Small rollers press a robot's rubber track onto the glass. I need the fixed axle on which one roller turns: six per robot, 360 a year.

Take the roller's middle as zero; both ends are alike.
- Two side plates, 10 thick, face each other at -54 and +54. Each has a 5.5 mm hole on the axis, and the axle also ties the plates together.
- Two sealed bearings, 12 × 28 × 8, sit from 37 to 45 on either side. Their outer rings are pressed into the roller; the inner rings must slide on by hand and then stay put.
- Between the bearings the roller's bore is 20 mm.

When the robot crosses a clamp, one roller may carry half the robot's 68 kg, 334 N. The axle stands in dirty water.

The axle is 108 mm long, so its end faces set the distance between the plates, and an M5 thread, 12 deep, in each end takes the plate's screw.

Between the bearings it is 15 mm thick. That gives each inner ring a shoulder 1.5 mm high and still leaves 2.5 mm to the roller's bore. The journals are 11.99 mm: the rings stand still, so they may slide on, and only the outer ones need a press fit. A circlip groove, 11.5 across, begins at 45, right behind each bearing.

Strength isn't critical. With 167 N at each bearing and the plate 13 mm away, the moment is 2.2 N m. On a 12 mm journal hollowed by the thread that is about 13 MPa. Stainless 304 is chosen against rust, and all of it is turned from bar.

CAD program (CadQuery, mm):

```python
"""Roller axle."""

import cadquery as cq

PLATE_GAP = 108
ROLLER_L = 90
AXLE_SHOULDER_D, BAR_THREAD = 15, 12
ROLLER_BEARING = (12, 28, 8, 17.1)
AXLE_GROOVE = (11.5, 1.1)
PITCH = {3: 0.5, 4: 0.7, 5: 0.8, 6: 1, 8: 1.25, 10: 1.5, 12: 1.75}
LEAD_IN = 0.5
ROLLER_JOURNAL = ROLLER_BEARING[0] - 0.01  # g6: the inner rings stand still and slide on, between shoulder and circlip; only the outer ones are pressed


def turned(d, length):
    """A cylinder centred on the origin, with a lead-in on each end."""
    return cq.Workplane("XY").cylinder(length, d / 2).faces("<Z or >Z").edges().chamfer(LEAD_IN)


def tapped(d, thread):
    """A thread that goes down from z = 0, with its core hole running on below it."""
    core, deep = d - PITCH[d], thread + 1.7 * PITCH[d]
    return (
        cq.Workplane("XZ")
        .polyline([
            (0, 0),
            (d / 2, 0),
            (d / 2, -thread),
            (core / 2, -thread),
            (core / 2, -deep),
            (0, -deep - 0.18 * core),
        ])
        .close()
        .revolve(360, (0, 0, 0), (0, 1, 0))
    )


ROLLER_SEAT = ROLLER_L / 2 - ROLLER_BEARING[2]

axle = turned(ROLLER_JOURNAL, PLATE_GAP).union(turned(AXLE_SHOULDER_D, 2 * ROLLER_SEAT))

hole = tapped(5, BAR_THREAD).translate((0, 0, PLATE_GAP / 2))
axle = axle.cut(hole).cut(hole.mirror("XY"))

for z in (ROLLER_L / 2, -ROLLER_L / 2 - AXLE_GROOVE[1]):
    groove = (
        cq.Workplane("XY", origin=(0, 0, z))
        .circle(AXLE_SHOULDER_D / 2)
        .circle(AXLE_GROOVE[0] / 2)
        .extrude(AXLE_GROOVE[1])
    )
    axle = axle.cut(groove)

result = axle
```
